This is the visible foot of a counter robot. A metal pedestal inside carries all the load; the foot covers it and holds the robot's cable socket. Heights are from the base plate, positions from the upright axis.

- Pedestal: flange 94 mm across and 8 high, stem 62 across; with the spindle's flange on top it reaches 27. M4 screws come up through the flange at 40 mm radius, to the left, right and front. A gate for leads, 22 wide and 15 high, opens to the back.
- The robot's body turns above. Its bottom opening is 106 across, with its edge about 41 high; inside, the space is free up to 70.
- The foot stands in a well of 104 radius and must leave a gutter for a 10 mm cable bundle.
- Socket: M15 with flats 13.5 apart, 22 long behind its flange, facing back. Its elbow plug stands out 31, sits 12 deep and is pulled by hand, with the robot lifted above the well.
- Glossy finish; 20 a year.

Since the pedestal takes the load, the foot can be a 2.5 mm shell. Sintered PA12 grows the bosses, hood and niche in one piece without a mould, and it is then sanded and painted.

The skirt has a radius of 84 mm, which leaves a 20 mm gutter. The neck has a radius of 50 and rises 51 above the plate, so its edge hides inside the body's opening with 3 mm all round. The shell ends 0.5 mm above the plate, so it never lifts the pedestal off its seat.

Three 11 mm bosses stand on the pedestal's flange, tied to the wall by 5 mm webs, and take M4 inserts.

The socket's face lies 63 mm behind the axis. There the plug ends at 94, inside the well, and the socket's tail stays 10 mm clear of the stem. A 76 mm wide niche gives room for plug and fingers. The hole copies the socket's flats, so the nut can be tightened from inside.

The part in CadQuery (millimetres):

```python
"""Foot. Screwed to the pedestal, so that it comes off the plinth with the robot.

z = 0 lies 5 below the base plate's top, from which the brief counts its heights; +y points to the back.
"""

from math import cos, radians, sin, tan
import cadquery as cq

INSERT_L = {2: 3, 3: 4, 4: 6}  # heat-set inserts; their holes are d + 1 across
INSERT_ROOM = 2  # a hole is so much deeper than its insert
BOSS_D = 10
WEB_T = 5
FOOT_R, FOOT_NECK_R, FOOT_KNEE, FOOT_SLOPE, FOOT_ROUND, FOOT_COVE = 84, 50, 12, 32, 9, 20
FOOT_TOP, FOOT_WALL, FOOT_GAP, FOOT_BOSS_H = 56, 2.5, 0.5, 27
BASE_SOCKET_Y, BASE_SOCKET_Z, NICHE_W, HOOD_W, HOOD_TOP = 63, 16, 76, 32, 29.5  # in the back of the foot
PEDESTAL_PCD = 80
PEDESTAL_FOOT = 8
FOOT_SCREW_ANGLES = (0, 180, 270)
PLATE_T = 4
PAD_T = 1
PLATE_TOP = PAD_T + PLATE_T
BASE_THREAD = 15
BASE_FLATS = 13.5
BASE_FLANGE = 18


def polar(radius, angle):
    return radius * cos(radians(angle)), radius * sin(radians(angle))


FOOT_SCREWS = [polar(PEDESTAL_PCD / 2, angle) for angle in FOOT_SCREW_ANGLES]


def rods(plane, points, diameter, length):
    """Cylinders that rise from each point of the plane: bosses, or holes."""
    return cq.Workplane(plane).pushPoints(points).circle(diameter / 2).extrude(length)


def insert_holes(plane, points, d):
    return rods(plane, points, d + 1, INSERT_L[d] + INSERT_ROOM)


def foot_body(depth):
    """The foot, or all that lies deeper than depth under its skin."""
    wide, neck = FOOT_R - depth, FOOT_NECK_R - depth
    knee = FOOT_KNEE - depth * tan(radians(45 - FOOT_SLOPE / 2))
    toe = (wide, knee)
    cove = (neck, knee + (wide - neck) * tan(radians(FOOT_SLOPE)))
    section = (
        cq.Sketch()
        .polygon([(0, PLATE_TOP), (wide, PLATE_TOP), toe, cove, (neck, FOOT_TOP), (0, FOOT_TOP), (0, PLATE_TOP)])
        .vertices(cq.selectors.NearestToPointSelector(toe))
        .fillet(FOOT_ROUND - depth)
        .reset()
        .vertices(cq.selectors.NearestToPointSelector(cove))
        .fillet(FOOT_COVE + depth)
        .reset()
    )
    # a hood over the base socket and a niche for its plug and a hand
    back = BASE_SOCKET_Y - depth
    hood = (
        cq.Workplane("XY")
        .box(HOOD_W - 2 * depth, BASE_SOCKET_Y / 2, HOOD_TOP - PLATE_TOP - depth, centered=(True, False, False))
        .translate((0, back - BASE_SOCKET_Y / 2, PLATE_TOP))
    )
    niche = (
        cq.Workplane("XY")
        .box(NICHE_W + 2 * depth, FOOT_R, HOOD_TOP, centered=(True, False, False))
        .translate((0, back, PLATE_TOP))
    )
    return cq.Workplane("YZ").placeSketch(section).revolve(360, (0, 0, 0), (0, 1, 0)).union(hood).cut(niche)


FOOT_SEATS = cq.Plane(origin=(0, 0, PLATE_TOP + PEDESTAL_FOOT))

bosses = rods(FOOT_SEATS, FOOT_SCREWS, BOSS_D + 1, FOOT_BOSS_H)
for angle in FOOT_SCREW_ANGLES:  # webs to the wall
    web = (
        cq.Workplane(FOOT_SEATS)
        .box(22, WEB_T, FOOT_BOSS_H, centered=(False, True, False))
        .translate((PEDESTAL_PCD / 2, 0, 0))
        .rotate((0, 0, 0), (0, 0, 1), angle)
    )
    bosses = bosses.union(web)
bosses = bosses.intersect(foot_body(1))

socket = (  # its flats keep the socket from turning
    cq.Sketch()
    .circle(BASE_THREAD / 2 + 0.2)
    .rect(BASE_FLATS + 0.4, BASE_FLANGE, mode="i")
)

foot = (
    foot_body(0)
    .cut(foot_body(FOOT_WALL))
    .cut(cq.Workplane("XY").circle(FOOT_R + 1).extrude(PLATE_TOP + FOOT_GAP))
    .union(bosses)
    .cut(insert_holes(FOOT_SEATS, FOOT_SCREWS, 4))
    .cut(cq.Workplane("XZ", origin=(0, BASE_SOCKET_Y, BASE_SOCKET_Z)).placeSketch(socket).extrude(FOOT_WALL))
)

result = foot
```
